Each of the robot's two levelling rods has an eye at both ends, so we use 1,200 a year. The eye turns on a fixed pin and is welded to a tube.

Datum: the pin's axis and the rod's middle plane.
- Two taper roller bearings 30203, 40 mm outside, fill z −11.5 to 15 and push their outer rings apart.
- A lip seal, 35 mm outside and 6 wide, sits at the negative side. The pin's boss begins at z −21, and the pin's collar, 42 mm across, stands out of it to z −19.5.
- A cap closes the positive side and holds the outer bearing through a spigot.
- The tube, 22.2 to 22.3 mm outside, comes in radially and ends 48 mm from the axis.

The rod carries up to 10.3 kN in push and pull. Distances between pins must be exact after welding. Hose water is usual.

The eye joins a ring to a neck at right angles to it. At 1,200 a year, investment casting gives that shape with little left to machine, and cast steel can be welded to the tube.

The ring is 62 mm across and 38 wide, which leaves 2 mm to the pin's boss and 0.5 mm to the pin's collar. A 40 mm bore, 30.5 deep, takes both bearings against a shoulder, with the cap's spigot behind them. The 35 mm seal bore passes through that shoulder, and its mouth is chamfered for pressing the seal in. The 11 mm wall has room for six M3 threads on Ø52 for the cap.

The neck is 28 mm across round a 22.5 mm socket: 10,300 / 218 = 47 MPa. It ends in a 34 mm collar for the weld. The socket's floor is 2 mm beyond the tube's end, so a jig can set the length. The bearing seats are finished after welding, which makes the centre distance true.

The part in CadQuery (millimetres):

```python
"""Rod eye."""

import math
import cadquery as cq

SEAL_LEAD = dict(lead=0.6, slope=30)  # at the mouth by which a lip seal is pressed in
EYE_R = 31
EYE_W = 38
SOCKET_END = 76
SOCKET_DEPTH = 30
SOCKET_D = 22.5
BEARING_D = 40
BEARING_DEPTH = 30.5
BEARING_LEAD = 0.5
SEAL_D = 35
TAP_D = 3
TAP_PITCH = 0.5
TAP_DEPTH = 7.5
TAP_CIRCLE = 52


def rod_eye_skin():
    # corners (x, y) or (x, y, radius)
    neck = [(20, 0), (20, 18), (42, 14, 20), (SOCKET_END - 8, 14, 1.5), (SOCKET_END - 8, 17, 1), (SOCKET_END, 17, 1), (SOCKET_END, 0)]
    outline = cq.Sketch().polygon([p[:2] for p in neck + neck[:1]])
    for x, y, r in (p for p in neck if len(p) > 2):
        outline = outline.reset().vertices(cq.selectors.NearestToPointSelector((x, y, 0))).fillet(r)
    shank = cq.Workplane("XY").placeSketch(outline.reset()).revolve(360, (0, 0, 0), (1, 0, 0))

    # the cylinder's seam is turned away from the neck
    skin = cq.Workplane("XY").cylinder(EYE_W, EYE_R).rotate((0, 0, 0), (0, 0, 1), 180).union(shank)
    return skin.edges("not (%LINE or %CIRCLE)").fillet(2)


# bearing seat and seal seat, with the chamfers at their mouths
top = EYE_W / 2
seal_lead = SEAL_LEAD["lead"]
seal_lead_depth = seal_lead / math.tan(math.radians(SEAL_LEAD["slope"]))
bores = (
    cq.Workplane("XZ")
    .polyline([
        (0, top),
        (BEARING_D / 2 + BEARING_LEAD, top),
        (BEARING_D / 2, top - BEARING_LEAD),
        (BEARING_D / 2, top - BEARING_DEPTH),
        (SEAL_D / 2, top - BEARING_DEPTH),
        (SEAL_D / 2, -top + seal_lead_depth),
        (SEAL_D / 2 + seal_lead, -top),
        (0, -top),
    ])
    .close()
    .revolve(360, (0, 0, 0), (0, 1, 0))
)

# cap screws; threads are plain, at their major diameter
core_r = (TAP_D - TAP_PITCH) / 2
core_depth = TAP_DEPTH + 2 * TAP_PITCH
tap = (
    cq.Workplane("XZ")
    .polyline([
        (0, 0),
        (TAP_D / 2, 0),
        (TAP_D / 2, -TAP_DEPTH),
        (core_r, -TAP_DEPTH),
        (core_r, -core_depth),
        (0, -core_depth - 0.6 * core_r),
    ])
    .close()
    .revolve(360, (0, 0, 0), (0, 1, 0))
    .val()
)
taps = (
    cq.Workplane("XY", origin=(0, 0, top))
    .polarArray(TAP_CIRCLE / 2, 30, 360, 6)
    .eachpoint(lambda loc: tap.moved(loc), useLocalCoordinates=True)
)

# tube socket
socket_r = SOCKET_D / 2
socket = (
    cq.Workplane("XY")
    .polyline([
        (SOCKET_END, 0),
        (SOCKET_END, socket_r),
        (SOCKET_END - SOCKET_DEPTH, socket_r),
        (SOCKET_END - SOCKET_DEPTH - 0.6 * socket_r, 0),
    ])
    .close()
    .revolve(360, (0, 0, 0), (1, 0, 0))
)

eye = rod_eye_skin().cut(bores)
for screw in taps.vals():
    eye = eye.cut(cq.Workplane(obj=screw))
eye = eye.cut(socket)

result = eye
```
